A thin cover over a drone's wing joint runs out aft into a tail that would flap in the airstream. Something must stand under that tail and hold it down.

Datum: the top of the flat plywood deck below, on the aircraft's centre line.

- The cover is 1.5 mm thick. At this station its outside is 63 mm high at the crown and 111 mm from the centre line at deck level.
- One M3 screw a side comes in square to the surface, 19 mm above the deck.
- Hoses need the space up to 40 mm above the deck, 15 mm to each side of the centre line. Cables and an antenna need 14 mm above the deck, out to 88 mm on each side.
- Along the aircraft, 20 mm of deck are available.
- Suction on the tail reaches about 25 N.
- The cover comes off for service, and this part stays behind.
- Petrol fumes and sea air; 40 pieces a year.

The middle must stay open for hoses, so the support is an arch that follows the inside of the cover from deck to deck. Printed in PA12, it takes the hull's curve directly, and the screw bosses are part of it.

The band is 12 mm wide and 2 mm thick, and lies 1.6 mm under the outer surface: 1.5 mm of cover and 0.1 mm of clearance. Its underside is about 59 mm above the deck at the crown, well over the 40 mm needed.

At each end a flat foot, 2 mm thick, turns inward to 95 mm from the centre line and is bonded to the deck. That stays outside the 88 mm kept for cables and antenna, and at 88 mm the arch's underside is still 32 mm above the deck, over the 14 mm needed there.

Each screw enters a brass insert in a 9 mm boss, square to the surface, so the cover can come off many times. With 25 N of suction each screw holds about 13 N.

The part in FreeCAD (millimetres):

```python
"""Saddle bow. It stands on the wing deck, and the thin tail of the saddle, the cover over the wing joint, is screwed to it.
x runs aft from the aircraft's nose, y to the right from its centre line, z up; the deck's top is at z = 338."""

import math
import FreeCAD as App
import Part
from FreeCAD import Vector

SKIN = 1.4
GLUE = 0.1
LINER = SKIN + GLUE
SHELL = 1.5
SIDES = (-1, 1)  # left, right
FUSELAGE = ((0, 0, 240, 240, 240, 2), (10, 24, 212, 274, 240, 2), (60, 55, 188, 315, 245, 2.1), (160, 84, 175, 355, 252, 2.3),
            (285, 103, 168, 385, 262, 2.4), (420, 113, 165, 397, 272, 2.5), (620, 118, 164, 401, 285, 2.6), (960, 118, 164, 401, 285, 2.6),
            (1110, 114, 172, 400, 290, 2.6), (1260, 104, 188, 396, 290, 2.5), (1385, 86, 205, 379, 290, 2.3), (1495, 52, 240, 340, 290, 2))
SADDLE_Z = 338
SADDLE_SCREW = (1016, 357)
SILL_T = 2
BOSS_DEPTH = 8.5
TANK_W = 186
RAIL_Y = TANK_W / 2 + 2


def slab(x0, x1, y0=-2000, y1=2000, z0=-1000, z1=1000):
    return Part.makeBox(x1 - x0, y1 - y0, z1 - z0, Vector(x0, y0, z0))


def peg(place, d, z0, z1):
    """A cylinder along the z of a place."""
    point, normal = place
    return Part.makeCylinder(d / 2, z1 - z0, point + normal * z0, normal)


def last_before(values, u):
    """The index of the last of the rising values that is not above u."""
    return sum(1 for v in values if v <= u) - 1


def through(knots, values, u):
    """A smooth curve through the values that never overshoots them."""
    rates = [(b - a) / (q - p) for a, b, p, q in zip(values, values[1:], knots, knots[1:])]
    slopes = [rates[0], *(2 * p * q / (p + q) if p * q > 0 else 0 for p, q in zip(rates, rates[1:])), rates[-1]]
    k = min(max(last_before(knots, u), 0), len(rates) - 1)
    h = knots[k + 1] - knots[k]
    t = (u - knots[k]) / h
    return (1 + 2 * t) * (1 - t) ** 2 * values[k] + t * (1 - t) ** 2 * h * slopes[k] + t * t * (3 - 2 * t) * values[k + 1] + t * t * (t - 1) * h * slopes[k + 1]


def row_at(rows, x, wall=0.0):
    """Half width, bottom, top, widest line and fullness at x, one wall under the surface. The body starts in a point and has a round nose."""
    along = lambda v: math.sqrt(max(v - rows[0][0], 0))
    knots, columns = [along(r[0]) for r in rows], list(zip(*rows))[1:]
    at = lambda v: [through(knots, c, along(v)) for c in columns]
    w, low, high, mid, n = at(x)
    if wall:
        ball = [(at(x + wall * math.sin(a)), wall * math.cos(a)) for a in map(math.radians, range(-87, 88, 3))]
        w, low, high = min(r[0] - c for r, c in ball), max(r[1] + c for r, c in ball), min(r[2] - c for r, c in ball)
    return w, low, high, mid, n


def spline(points, ways):
    """A cubic spline through the points at the parameters 0, 1, 2..., with the two ways as its derivatives at the ends."""
    last = len(points) - 1
    gains, rests = [0.0], [ways[0]]
    for k in range(1, last):
        gains.append(1 / (4 - gains[-1]))
        rests.append(((points[k + 1] - points[k - 1]) * 3 - rests[-1]) * gains[-1])
    slopes = [ways[1]]
    for gain, rest in zip(reversed(gains), reversed(rests)):
        slopes.append(rest - slopes[-1] * gain)
    slopes.reverse()
    after = [p + s * (1 / 3) for p, s in zip(points, slopes)]
    before = [p - s * (1 / 3) for p, s in zip(points, slopes)]
    poles = [points[0], after[0], *(after[k] * 2 - before[k + 1] for k in range(1, last)), before[-1], points[-1]]
    curve = Part.BSplineCurve()
    curve.buildFromPolesMultsKnots(poles, [4] + [1] * (last - 1) + [4], [float(k) for k in range(last + 1)], False, 3)
    return curve.toShape()


def arch(x, w, mid, high, n, count=12):
    """Half of a section, from side to side over its crown."""
    fine = [Vector(x, w * math.copysign(abs(math.cos(t)) ** (2 / n), math.cos(t)), mid + high * round(math.sin(t), 12) ** (2 / n)) for t in (k * math.pi / 180 for k in range(181))]
    run = [0.0]
    for a, b in zip(fine, fine[1:]):
        run.append(run[-1] + (b - a).Length)
    points = [fine[0]]
    for k in range(1, count):
        s = run[-1] * k / count
        i = last_before(run, s)
        points.append(fine[i] + (fine[i + 1] - fine[i]) * ((s - run[i]) / (run[i + 1] - run[i])))
    points.append(fine[-1])
    ways = [Vector(0, 0, math.copysign(run[-1] / count, way * high)) for way in (1, -1)]
    return spline(points, ways)


def steps(x0, x1, count, nose=0.0):
    """Stations from x0 to x1, which crowd together over the share of them that lies in a nose."""
    grade = lambda u: (u * u / (2 * nose) if u < nose else u - nose / 2) / (1 - nose / 2)
    return [x0 + (x1 - x0) * grade(k / (count - 1)) for k in range(count)]


def hull(rows, stations, wall=0.0):
    """A smooth body, or the room in it."""
    sections = []
    for x in stations:
        w, low, high, mid, n = row_at(rows, x, wall)
        sections.append(Part.Wire([arch(x, w, mid, high - mid, n), arch(x, w, mid, low - mid, n)]))
    return Part.makeLoft(sections, True, False, False, 8)


def fuselage(wall=0.0):
    stations = steps(0.15, FUSELAGE[-1][0] + 3, 32, nose=0.3)
    return hull(FUSELAGE, stations[2:] if wall else stations, wall)


def skin_spots(x, z):
    """Places on the fuselage's surface, left and right, each a point and its outward normal."""
    body = fuselage()
    line = Part.makeLine(Vector(x, 0, z), Vector(x, 300, z))
    point = max((v.Point for v in line.common(body).Vertexes), key=lambda p: p.y)
    face = min(body.Faces, key=lambda f: f.distToShape(Part.Vertex(point))[0])
    normal = face.normalAt(*face.Surface.parameter(point))
    normal = normal * math.copysign(1, normal.y)
    return [(Vector(point.x, s * point.y, point.z), Vector(normal.x, s * normal.y, normal.z)) for s in SIDES]


def insert_bosses(body, spots):
    body = body.fuse([peg(p, 9, -BOSS_DEPTH, -LINER - 0.8) for p in spots]).removeSplitter()
    return body.cut([peg(p, 4, -BOSS_DEPTH - 1, 1) for p in spots])


def saddle_spots():
    return [(point + normal * (SKIN - SHELL), normal) for point, normal in skin_spots(*SADDLE_SCREW)]


x, depth = SADDLE_SCREW[0], SHELL + GLUE
bow = fuselage(depth).common(slab(x - 6, x + 6, z0=SADDLE_Z))
sills = [slab(x - 7, x + 7, *sorted((s * RAIL_Y, s * 130)), SADDLE_Z - 1, SADDLE_Z + SILL_T) for s in SIDES]
bow = bow.cut(fuselage(depth + SILL_T).cut(sills))
bow = insert_bosses(bow, saddle_spots())

result = bow.removeSplitter()
Part.show(result)
```
